Needed: the part that clamps the nozzle tube of a water cannon to the coupling on its barrel. 500 a year.

Measured from the coupling's end face, positive forward (mm):
- Coupling: M60 x 1.5 outside thread from -8 to 0, and a shoulder of 70 diameter at -11.
- Nozzle tube: flange 58 across from 0 to 5, then 49.85 across.
- A sliding sleeve comes back as far as 18.
- An actuator lies alongside, 38 from the axis.

The tube is pushed forward with up to 2.8 kN at 12 bar, and half as much again at the pressure test. The part is unscrewed by hand tools whenever debris has to be cleared from the nozzle. It lives outdoors in spray.

A union nut does the job: it pulls the flange straight onto the coupling, and the tube need not turn while its gasket is squeezed. The collar is turned from 6061 tube.

A lip 4 mm thick reaches in to 50.4 mm and bears on the flange. Where it joins the body 2.8 kN shears it at only 4 MPa. A 58.4 mm recess centres the flange. The M60 x 1.5 thread begins 0.5 mm ahead of the coupling's shoulder, so the collar tightens on the flange and never on the shoulder. Behind the recess the thread ends in a 3 mm relief.

The front lies at 9 mm and stays 9 mm clear of the sleeve. The outside is 69 mm, 3.5 mm clear of the actuator, and is left smooth for a strap wrench. Black anodising protects it from the spray.

CAD program (CadQuery, mm):

```python
"""Nozzle collar. z runs forward along the barrel; the coupling's end face lies at z = 169."""

import math
import cadquery as cq

EDGE = 0.5
COLLAR_AT = 158.5
COLLAR_END = 178
NOZZLE_M = 60
THREAD_RELIEF = 3
COLLAR_D = 69
COLLAR_LIP = 4
CORE_D = 50
CORE_FLANGE_D = 58


def turn(outline):
    """Revolves a closed outline of (diameter, z) about the z axis."""
    half = cq.Workplane("XZ").polyline([(d / 2, z) for d, z in outline]).close()
    return half.revolve(360, (0, 0, 0), (0, 1, 0))


def female_thread(d, start, end):
    """A nozzle thread with its mouth at start and its relief at end."""
    way = math.copysign(1, end - start)
    return [(d + 1, start), (d, start + way * EDGE), (d, end - way * THREAD_RELIEF), (d + 0.6, end - way * THREAD_RELIEF), (d + 0.6, end)]


def collar_outline():
    return [(COLLAR_D - 2 * EDGE, COLLAR_AT), (COLLAR_D, COLLAR_AT + EDGE), (COLLAR_D, COLLAR_END - 2), (COLLAR_D - 4, COLLAR_END)]


def collar_bore():
    lip = COLLAR_END - COLLAR_LIP
    return [*female_thread(NOZZLE_M, COLLAR_AT, lip - 2), (CORE_FLANGE_D + 0.4, lip - 2), (CORE_FLANGE_D + 0.4, lip), (CORE_D + 1.4, lip),
            (CORE_D + 0.4, lip + EDGE), (CORE_D + 0.4, COLLAR_END)]


collar = turn(collar_outline() + collar_bore()[::-1])

result = collar
```
